Guide rails, switches and a measuring scale are screwed to granite beams with M4 screws, and granite holds no thread. Design the piece that gives each screw its thread.

It goes into a blind hole 10 mm across and 44 mm deep, drilled square to the surface. Some holes are only 17 mm from an edge, so the piece must not spread the stone. Take the stone's surface as datum: the top must lie 0.3 mm below it, because the surface is lapped afterwards and rails lie on it. The screws reach up to 10.3 mm below the surface.

Each screw is tightened to 4 N m, which pulls with about 5 kN. The stone is wiped with alcohol in a clean room at 20 °C, and rust stains are not acceptable. One machine takes 200, so plan for 6,000 a year.

An anchor that expands could split the stone near an edge, so this one is a plain plug set in epoxy. It is turned, grooved and tapped from 10.5 mm bar. Stainless 303 cuts freely and leaves no rust on the stone.

The plug is 9.8 mm across, which leaves a 0.1 mm film of epoxy all round. It is 42 mm long. Set 0.3 mm deep, it has 1.7 mm below it for surplus glue. The pull spreads over the whole side: 5,000 N / (π x 9.8 x 42) = 3.9 MPa on the bond.

Four grooves, 2 mm wide and 0.5 mm deep, key the plug into the epoxy. The first lies beside the thread and leaves a ring of 48 mm² there; even the full 5 kN makes only 104 MPa in it.

The M4 thread is 12 mm deep, enough for the longest screw. The bottom stays closed, so no epoxy can rise into the thread.

CAD program (build123d, mm):

```python
"""Insert M4. Origin on the end that goes in last. Grooves key it into the epoxy, and a closed bottom keeps that out of the thread."""

from build123d import *

SLAB_T = 220
INSERT_SUNK = 0.3
INSERTS = {"M4": (10, 42, 4, 12), "M6": (12, 52, 6, 16), "M8": (15, 65, 8, 20), "M16": (28, 100, 16, 38),
           "M6 short": (12, 15, 6, 9), "M24": (36, SLAB_T - 2 * INSERT_SUNK, 24, 45)}
BOND_GAP, GROOVE_W, GROOVE_DEEP, GROOVES = 0.1, 2, 0.5, (0.2, 0.4, 0.6, 0.8)
LIFT_HEAD_D = 54
LIFT_HEAD_H = 10
UNDER = (Align.CENTER, Align.CENTER, Align.MAX)
kind = "M4"

hole, length, thread, tapped = INSERTS[kind]
radius, lifting = hole / 2 - BOND_GAP, kind == "M24"
with BuildPart() as insert:
    with BuildSketch(Plane.XZ):
        Rectangle(radius, length, align=(Align.MIN, Align.MAX))
        with Locations([(radius, -length * share) for share in GROOVES]):
            Rectangle(2 * GROOVE_DEEP, GROOVE_W, mode=Mode.SUBTRACT)
    revolve()
    if lifting:
        Cylinder(LIFT_HEAD_D / 2, LIFT_HEAD_H, align=UNDER)
    with Locations((0, 0, -length if lifting else 0)):
        Hole(thread / 2, tapped)

result = insert.part
```
